To free a stuck suction valve by hand, an operator pushes a 9.95 mm pin through the back of a pump's manifold, and this part guides and seals that pin, backs its return spring and carries the fork of the hand lever. Counting from its sealing face, positive into the manifold, it has an M22 x 1.5 hole through a 13 mm wall, behind a copper ring of 22 x 27 mm; the pin's O-ring travels between -1 and 3.6 mm and is put in from behind, and the 13.5 mm spring must rest at -10 mm. The fork's 22 mm bore slides on from behind, covers -8 to -20.4 mm, and must lock at any angle with an M5 set screw at -14 mm, against a pull of about 100 N; the water is at 3 bar, and 900 are needed a year.

Nearly every surface is round, so the body is turned from brass C360 bar, which cuts easily and stands up to water. Only the hexagon is milled: 30 mm across flats and 8 mm thick, wide enough to cover the copper ring.

The stud is 14 mm long, with an undercut of 19.8 mm over its first 3 mm where the thread ends. A 10 mm bore runs right through for the pin. From behind, a 14.5 mm counterbore 10 mm deep houses the spring, and a 30 degree cone at its floor leads the O-ring into the bore.

The fork sits on a 21.95 mm nose. A groove all round it, 5.2 mm wide and 19 mm across at the bottom, takes the set screw at any angle, and its sides stop the fork from pulling off. The wall under the groove is 2.25 mm; 100 N stresses it by less than 1 MPa.

The part in FreeCAD (millimetres):

```python
"""Lifter body."""

import math
import FreeCAD as App
import Part
from FreeCAD import Vector

SLIP = 0.05
LIFTER_HEX = (30, 8)
LIFTER_THREAD = 14
NOSE_D, NOSE_END, LIFTER_ROOM, LIFTER_FLOOR = 22, 20, 14.5, 10
LIFTER_GROOVE, LOCK_Z = (19, 5.2), 14  # the fork is turned upright on the nose, and locked there by a set screw
PUSH_D = 10


def ring(outer, inner, start, length):
    base = Vector(0, 0, start)
    return Part.makeCylinder(outer / 2, length, base).cut(Part.makeCylinder(inner / 2, length, base))


def lifter_blank():
    body = ring(22, PUSH_D, 0, LIFTER_THREAD).multiFuse([
        ring(LIFTER_HEX[0] + 4, PUSH_D, -LIFTER_HEX[1], LIFTER_HEX[1]),
        ring(NOSE_D - SLIP, PUSH_D, -NOSE_END, NOSE_END),
    ])
    room = Part.makeCylinder(LIFTER_ROOM / 2, NOSE_END - LIFTER_FLOOR, Vector(0, 0, -NOSE_END))
    body = body.cut(room).removeSplitter()
    end_edges = [
        e for e in body.Edges
        if min(abs(e.CenterOfMass.z + NOSE_END), abs(e.CenterOfMass.z - LIFTER_THREAD)) < 1e-4
    ]
    body = body.makeChamfer(0.8, end_edges)
    lead_in = Part.makeCone(
        PUSH_D / 2 + 0.8 * math.tan(math.radians(30)), PUSH_D / 2, 0.8, Vector(0, 0, -LIFTER_FLOOR)
    )
    return (
        body.cut(lead_in)
        .cut(ring(23, 19.8, 0, 3))
        .cut(ring(NOSE_D + 1, LIFTER_GROOVE[0], -LOCK_Z - LIFTER_GROOVE[1] / 2, LIFTER_GROOVE[1]))
    )


hex_radius = LIFTER_HEX[0] / 2 / math.cos(math.radians(30))
corners = [
    Vector(hex_radius * math.cos(math.radians(60 * i)), hex_radius * math.sin(math.radians(60 * i)), -LIFTER_HEX[1])
    for i in range(6)
]
hexagon = Part.Face(Part.makePolygon(corners + corners[:1])).extrude(Vector(0, 0, LIFTER_HEX[1]))
around_hex = Part.makeCylinder(LIFTER_HEX[0], LIFTER_HEX[1], Vector(0, 0, -LIFTER_HEX[1])).cut(hexagon)

result = lifter_blank().cut(around_hex).removeSplitter()
Part.show(result)
```
